We need a fixed guard around the lift of a laboratory evaporator; 3,000 a year. Datum: the deck, midway between two M4 threads at x ±55 (x right, y back, z up).

A moving cover travels outside the guard. Its inner sides are at x ±80, its inner front at y -16, its rear wall from y 71 to 74, and its lower edge rises from z 100 to 255. No gap may open there. A tube crossing the front comes down to z 259.5. Inside, a gas spring reaches forward to y -8.5, the arm that holds it to y -9, and the carriage out to x ±61.5. A box closes the rear at y 81.

A depth stop clamps through the left wall, outer face x -74.5, at y 14. Its two 4 mm pins stand 12 apart vertically; the lower one travels from z 52 to 207. It may press down with 200 N. Two M4 cable clips sit inside the front at x 36 and 52, z 207.

The guard has to stand in a narrow gap between moving parts, so thin folded sheet suits it. I use 1.9 mm galvanised steel, laser cut and bent into a U that is open toward the box. The zinc needs no paint, and the stop clamps on bare metal.

The front face at y -13 leaves 3 mm to the cover, 2.6 mm to the gas spring and 2.1 mm to its arm. At 149 mm wide it clears the cover's sides by 5.5 mm. The height is 258 mm: 3 mm above the cover's highest edge and 1.5 mm below the tube.

The sides are 82 mm deep and end at y 69, 2 mm ahead of the cover's rear wall. A plain box would leave a 12 mm slit on each side, through which a finger reaches the carriage about 26 mm away; ISO 13857 asks for 100 mm. The guard can't close the slits itself, because the cover's rear wall runs through them. I therefore ask the box's designer for a strip 5 mm thick on each side of its front, at x ±64 to ±74, from the deck up to z 258. The strips stay 2 mm clear of the cover and narrow the slits to 7 mm, for which 20 mm is enough. Without them the lift mustn't run.

The stop's slot is 4.5 wide and 171 long, which is 155 of travel plus the pin spacing and one pin. Its ends therefore limit the stop. Two 20 mm tabs fold back onto the deck, with reliefs beside them so that the bends don't tear. Two 4 mm holes take clinched studs for the clips.

The model, in FreeCAD:

```python
"""Guard.

Origin: on the deck, at the middle of the front's outer face (the brief's y -13); x left, y up, z back.
The constants for places count from the machine's zero, 126 ahead of the brief's datum and 43 below it.
"""

import FreeCAD as App
import Part
from FreeCAD import Vector
from math import cos, radians, sin

SHEET = 1.9


def polar(r, angle):
    return r * cos(radians(angle)), r * sin(radians(angle))


DECK = 43
GUARD_SCREWS = [(-55, 126), (55, 126)]
LIFT_DOWN = 65
LIFT_UP = 90
GUARD_Y, GUARD_W, GUARD_H, GUARD_DEEP = 113, 149, 258, 82
CLIP_X = (26, 62)
CLIP_Z = 250
CLIP_STUD = 10
STOP_Y = 140
STOP_Z = 160
STOP_SLOT = 4.5
STOP_PIN = (0, 12)


def facing(at, way):
    """A frame whose z points a level way and whose y is up."""
    up = Vector(0, 0, 1)
    return App.Placement(Vector(*at), App.Rotation(up.cross(Vector(*way)), up, Vector(*way), "ZYX"))


GUARD = facing((0, GUARD_Y, DECK), (0, 1, 0))
STOP = facing((-GUARD_W / 2, STOP_Y, STOP_Z), (-1, 0, 0))
CABLE_CLIPS = [facing((x, GUARD_Y + SHEET, CLIP_Z), (0, 1, 0)) * App.Placement(Vector(), App.Rotation(Vector(0, 0, 1), turn))
               for x, turn in zip(CLIP_X, (180, 0))]


def oblong(x0, x1, y0, y1):
    return Part.makeBox(x1 - x0, y1 - y0, SHEET, Vector(x0, y0, 0))


def hole(d, z0, z1, at):
    return Part.makeCylinder(d / 2, z1 - z0, Vector(0, 0, z0)).transformed(at.toMatrix())


def fold(aim, outside, span, height, t):
    """A flange bent up at radius t from a sheet on z = 0: its outer face lies at outside, toward aim."""
    x = outside - 2 * t

    def point(px, pz):
        return Vector(px, span[0], pz)

    def bend(r):
        dx, dz = polar(r, 45)
        return point(x + dx, 2 * t - dz)

    edges = [
        Part.Arc(point(x, 0), bend(2 * t), point(outside, 2 * t)).toShape(),
        Part.LineSegment(point(outside, 2 * t), point(outside, height)).toShape(),
        Part.LineSegment(point(outside, height), point(outside - t, height)).toShape(),
        Part.LineSegment(point(outside - t, height), point(outside - t, 2 * t)).toShape(),
        Part.Arc(point(outside - t, 2 * t), bend(t), point(x, t)).toShape(),
        Part.LineSegment(point(x, t), point(x, 0)).toShape(),
    ]
    flange = Part.Face(Part.Wire(edges)).extrude(Vector(0, span[1] - span[0], 0))
    return flange.rotated(Vector(0, 0, 0), Vector(0, 0, 1), aim)


def slot(length, width, y):
    """An upright slot face on z = 0, centred at height y."""
    r = width / 2
    y0, y1 = y - length / 2 + r, y + length / 2 - r
    return Part.Face(Part.Wire([
        Part.LineSegment(Vector(r, y0, 0), Vector(r, y1, 0)).toShape(),
        Part.Arc(Vector(r, y1, 0), Vector(0, y1 + r, 0), Vector(-r, y1, 0)).toShape(),
        Part.LineSegment(Vector(-r, y1, 0), Vector(-r, y0, 0)).toShape(),
        Part.Arc(Vector(-r, y0, 0), Vector(0, y0 - r, 0), Vector(r, y0, 0)).toShape(),
    ]))


guard = oblong(2 * SHEET - GUARD_W / 2, GUARD_W / 2 - 2 * SHEET, 0, GUARD_H)
for aim, span in ((0, (0, GUARD_H)), (180, (-GUARD_H, 0))):
    guard = guard.fuse(fold(aim, GUARD_W / 2, span, GUARD_DEEP, SHEET))
guard = guard.removeSplitter()

for x, y in GUARD_SCREWS:
    guard = guard.cut(oblong(x - 12, x + 12, 0, 3 * SHEET))
    guard = guard.fuse(oblong(x - 10, x + 10, 2 * SHEET, 3 * SHEET))
    guard = guard.fuse(fold(270, 0, (x - 10, x + 10), 21, SHEET)).removeSplitter()
    screw = App.Placement(Vector(x, 0, y - GUARD_Y), App.Rotation(Vector(1, 0, 0), -90))
    guard = guard.cut(hole(5, 0, SHEET, screw))

for at in CABLE_CLIPS:
    stud = GUARD.inverse() * at * App.Placement(Vector(CLIP_STUD, 0, 0), App.Rotation())
    guard = guard.cut(hole(4, -SHEET, 0, stud))

stop = slot(LIFT_UP + LIFT_DOWN + STOP_PIN[1] + 4, STOP_SLOT, (LIFT_UP - LIFT_DOWN + STOP_PIN[1]) / 2)
stop = stop.extrude(Vector(0, 0, -SHEET))
guard = guard.cut(stop.transformed((GUARD.inverse() * STOP).toMatrix()))

result = guard.removeSplitter()
Part.show(result)
```
